- Short upright tube that carries the ring of a garden bell on its stand. 24 a year.
- Datum: the lowest point of the ring, on the neck's axis. The ring stands upright, 558 mm outside; its section is 44.45 mm wide and 19.05 mm deep with 9 mm corners. It is welded on, and its butt seam lies here.
- The ring drains through a 6 mm hole, 12 mm to one side of the datum; the water must go down inside the neck.
- Two discs with 51.2 mm bores slide on from below. The upper one's top face is 17.2 mm under the datum, the lower one's underside 60.8 mm. Both are welded from below.
- Under the lower disc is a post with a 66.7 mm bore.
- The swinging bell bends the ring joint with about 10 Nm.

The ring joint settles this part. A plain square end would touch the round ring at only a few points, so I mill a saddle to the ring's own shape, 6 mm deep, with a ball cutter. It gives a long weld that bridges the seam, and lips 3.7 mm thick at the top hold the ring at front and back.

Drawn mild steel tube of 50.8 mm slides through the discs. With a 4.76 mm wall its bore is 41.3 mm, a little narrower than the ring, so the ring closes the top. The drain hole still opens well inside the bore.

The piece is 72 mm long. That leaves 5.2 mm below the lower disc, a shoulder for the weld inside the post. Bending is slight in the full tube below the saddle: 10 Nm on 7,260 mm³ is 1.4 MPa.

The part in CadQuery (millimetres):

```python
"""Neck. Its origin is the middle of its foot; the brief's datum, the ring's lowest point, is at z = 66."""

import cadquery as cq

neck_d, neck_length = 50.8, 72
neck_wall, saddle_depth = 4.76, 6
ring_d, ring_t, ring_w, ring_r = 558, 19.05, 44.45, 9
ring_mid_r = (ring_d - ring_t) / 2
saddle_z = neck_length - saddle_depth + ring_d / 2  # the ring's centre, over the neck's foot

ring_profile = (
    cq.Sketch()
    .push([(ring_mid_r, 0)])
    .rect(ring_t, ring_w)
    .reset()
    .vertices()
    .fillet(ring_r)
)
ring = (
    cq.Workplane("XY", origin=(0, 0, saddle_z))
    .placeSketch(ring_profile)
    .revolve(360, (0, 0, 0), (0, 1, 0))
)

neck = (
    cq.Workplane("XY")
    .circle(neck_d / 2)
    .circle(neck_d / 2 - neck_wall)
    .extrude(neck_length)
    .cut(ring)  # the ring's saddle
)

result = neck
```
